- Joins a sanding drum's shell to its shaft, one near each end.
- Shell: steel tube, 174.625 mm bore and 660 mm long. The disc's outer face lies 8 mm inside its end.
- Shaft: steel, 44.45 mm in diameter, running right through the drum.
- Load: half of the panel's push and the belt's tension, (2,500 + 2,290) / 2 = 2.4 kN across the axis, turning relative to the disc.
- Torque: 51 N m from shaft to shell.
- Speed: 1,991 rpm. The finished drum is balanced by weights added to the disc's outer face.
- Shell and shaft are turned true after they have been joined.
- Fine wood dust, which must not collect inside the drum.
- 300 a year.

A flat ring fills the space between shaft and shell and carries both load and torque in its own plane.

- **Material and process:** S235 plate, laser-cut. It is welded to shaft and shell, and S235 welds without trouble. No machining is needed, because the drum is turned true after welding.
- **Diameters:** 174.4 mm outside and 44.7 mm inside, so the disc centres shell and shaft for welding with 0.225 mm of clearance in the one and 0.25 mm over the other. Without clearance, a laser cut only 0.1 mm out could keep it from going in. Shell and shaft can lie (0.225 + 0.25) / 2 = 0.24 mm off centre. The turning after welding trues the outside, but the bore stays off centre. Steel to fill it would weigh 124 kg, so balancing can take as much as 124 × 0.24 / 2 / 70 = 0.21 kg on each disc, 70 mm from the axis.
- **Thickness, 9.53 mm:** a stock plate. Torque doesn't size it: even if one disc took all 51 N m, the shear at the shaft would be 51,000 / 22.2 / (π × 44.45 × 9.53) = 1.7 MPa.
- **No windows:** lightening holes would let dust into the shell, where it would upset the balance at 1,991 rpm. The plain face also leaves room for balance weights at any angle.

CAD program (FreeCAD, mm):

```python
"""Steel drum disc."""

import FreeCAD as App
import Part
from FreeCAD import Vector

PLATE_10 = 9.53
STEEL_BORE = 174.625
DRUM_BAR = 44.45
SHELL_PLAY, SHAFT_PLAY = 0.225, 0.25  # on diameter, so that a laser-cut disc goes in


def make_ring(outside, bore, length):
    """A washer, disc or sleeve on z = 0."""
    disc = Part.makeCylinder(outside / 2, length, Vector(0, 0, 0))
    hole = Part.makeCylinder(bore / 2, length, Vector(0, 0, 0))
    return disc.cut(hole)


result = make_ring(STEEL_BORE - SHELL_PLAY, DRUM_BAR + SHAFT_PLAY, PLATE_10)
Part.show(result)
```
